- Lies between a finger and the hard saddle that carries a line stud inside a glove's finger stall.
- The saddle, seen along the stud's axis and centred on it, is 11 mm along the finger and 13 mm across it. Its inner face is curved to a radius of 8.1 mm.
- In its middle is an open hollow, 4.4 mm across, with the stud's rolled metal end inside.
- The line pushes the saddle onto the back of the finger whenever the hand is being opened.
- The stall fits closely, so every tenth of a millimetre is felt.
- Warm skin, half an hour at a time.
- Nine in a glove, 360 a year.

The finger should feel neither the saddle's edges nor the hollow in its middle. A plain patch of foam, cut from 1 mm sheet and glued in, does both jobs. It has no hole, so it bridges the 4.4 mm hollow and the skin isn't pressed into it.

The patch is 12 mm along the finger, which leaves 0.5 mm beyond the saddle at each end. Across the finger it follows the 8.1 mm curve for 100 degrees, with 1 mm of straight at each side, about 16 mm in all on the glued face. That is more than the saddle's own arc of about 15 mm, so both side edges are covered too.

Thicker foam would be softer but would tighten the stall, so I stay at 1 mm.

The part in OpenSCAD (millimetres):

```openscad
// Saddle lining.

$fn = 192;

SADDLE_R = 9;
SADDLE_T = 0.9;
LINING_T = 1;
LINING_L = 12;
LINING_ARC = 100;

// One edge of a band over the top of a circle, with a short straight at each end.
function arc_path(radius, angle, run_out) =
    let (half = angle / 2, steps = ceil($fn * angle / 360))
    [
        [-radius * sin(half) - run_out * cos(half), radius * cos(half) - run_out * sin(half)],
        for (i = [0 : steps])
            let (a = -half + angle * i / steps)
            radius * [sin(a), cos(a)],
        [radius * sin(half) + run_out * cos(half), radius * cos(half) - run_out * sin(half)]
    ];

// The side view of such a band.
module band(radius, angle, run_out, thickness) {
    outer = arc_path(radius + thickness / 2, angle, run_out);
    inner = arc_path(radius - thickness / 2, angle, run_out);
    polygon(concat(outer, [for (i = [len(inner) - 1 : -1 : 0]) inner[i]]));
}

module lining() {
    linear_extrude(height = LINING_L, center = true)
        band(SADDLE_R - SADDLE_T - LINING_T / 2, LINING_ARC, 1, LINING_T);
}

lining();
```
